This is the hinge pin for a hand latch on the rim of an underwater cleaner. It goes in from one side, by hand, and must stay in without a further part. 200,000 are needed a year.

Along the pin, from the near lug's outer face:
- near lug: 0 to 3.7 mm, hole 4.1 mm
- latch: 27 mm wide, centred between the lugs, bore 4.2 mm; it swings on the pin
- far lug: 31.4 to 35.1 mm, hole 3.2 mm, with a lead-in on its inner face

The latch pulls across the pin with up to 20 N. The pin lives in chlorinated water and sun, and must not rust. There is free room beyond both lugs.

A steel pin would need a clip or a knurl. A moulded acetal pin can carry its own catch and doesn't rust.

The two hole sizes set the shape. The shank is 4 mm through the near lug and the latch, then steps to a 3.1 mm neck for the far hole. A 5 mm head stops it at one end. At the other, two barbs stand 0.45 mm proud of the neck, beyond the far lug, with 35.2 mm between head and barbs for lugs 35.1 mm over all.

A slit divides the end into two prongs. To pass the 3.2 mm hole each bends 0.4 mm over about 10 mm, which takes 1.6 N at the barb in acetal of 2600 MPa. The section modulus of a prong is 0.83 mm³ at its root in the shank, and 0.26 mm³ where the neck begins, 4.6 mm from the barb. So the strain is 1.6 × 9.7 / (0.83 × 2600) = 0.7% at the root and 1.6 × 4.6 / (0.26 × 2600) = 1.1% in the neck, which acetal takes. The slit is 1.3 mm wide at the tip, so the prongs don't meet first. The pin is injection moulded lying down, with the slit along the pull.

The part in build123d (millimetres):

```python
"""Latch pin."""

from functools import cache
from build123d import *

DRAFT = 1.0
WHEEL_PIN_D = 5
LATCH_PIN_D = 4
PIN_STEP = 0.9
LATCH_HEAD_D = 5
PIN_SLIT, SLIT_ROOT = {WHEEL_PIN_D: 1.6, LATCH_PIN_D: 1.3}, 0.9  # at the tip and at the root
LUG_HALF = 17.5


def drafted(sketch, root, tip, draft=DRAFT):
    """A sketch drawn from root, where it is true, to tip, with its sides leaning in."""
    solids = []
    for face in sketch.faces():
        prism = Solid.extrude(Pos(0, 0, root) * face, (0, 0, tip - root))
        sides = [f for f in prism.faces() if abs(f.normal_at().Z) < 0.5]
        solids.append(prism.draft(sides, Plane((0, 0, root), z_dir=(0, 0, tip - root)), draft) if draft else prism)
    return solids[0] if len(solids) == 1 else Compound(solids)


def outline(points, r=0):
    """A polygon with its corners rounded."""
    with BuildSketch() as sketch:
        with BuildLine():
            Polyline(*points, close=True)
        make_face()
        if r:
            fillet(sketch.vertices(), r)
    return sketch.sketch


def turned(points, arc=360):
    """A section (r, z) revolved about z, evenly to both sides of +x."""
    with BuildPart() as part:
        with BuildSketch(Plane.XZ):
            add(outline(points))
        revolve(axis=Axis.Z, revolution_arc=arc)
    return part.part.solid().rotate(Axis.Z, -arc / 2 if arc < 360 else 0)


def across(points, half, draft=0):
    """A section (x, z) drawn to both sides of y = 0."""
    with BuildPart() as part:
        add([drafted(outline(points), 0, way * half, draft) for way in (1, -1)] if draft else drafted(outline(points), -half, half, 0))
    return part.part.solid().rotate(Axis.X, 90)


def snap_pin(d, grip, head_d, head_t):
    """A headed pin whose split neck snaps out beyond the far lug; its head bears on z = 0, the near lug's outer face, and the pin runs toward -z.
    Each barb has the neck's own radius, so it clears the hole when its prong has bent 0.4, and the tips 0.55."""
    r, neck, step, slit, root = d / 2, (d - PIN_STEP) / 2, 4.6 - grip, PIN_SLIT[d] / 2, SLIT_ROOT / 2
    with BuildPart() as pin:
        add(turned([(0, head_t), (head_d / 2 - 0.8, head_t - 0.1), (head_d / 2, head_t - 0.8), (head_d / 2, 0.1), (r, 0), (r, step + 0.4), (neck, step), (neck, -grip), (0, -grip)]))
        with BuildPart(mode=Mode.PRIVATE) as barbs:
            with BuildSketch(Plane.XY.offset(-grip)):
                SlotOverall(d, 2 * neck)
            extrude(amount=-2.4)
            add(turned([(0, -grip), (r + 0.1, -grip), (r + 0.1, -grip - 0.3), (neck - 0.2, -grip - 2.4), (0, -grip - 2.4)]), mode=Mode.INTERSECT)
        add(barbs.part)
        add(across([(-slit, -grip - 3), (slit, -grip - 3), (root, 9.7 - grip), (0.15, 10 - grip), (-0.15, 10 - grip), (-root, 9.7 - grip)], r + 1), mode=Mode.SUBTRACT)
    return pin.part


LATCH_SEAT = LUG_HALF + 0.1


@cache
def make_latch_pin():
    return snap_pin(LATCH_PIN_D, 2 * LATCH_SEAT, LATCH_HEAD_D, 2.8)


result = make_latch_pin()
```
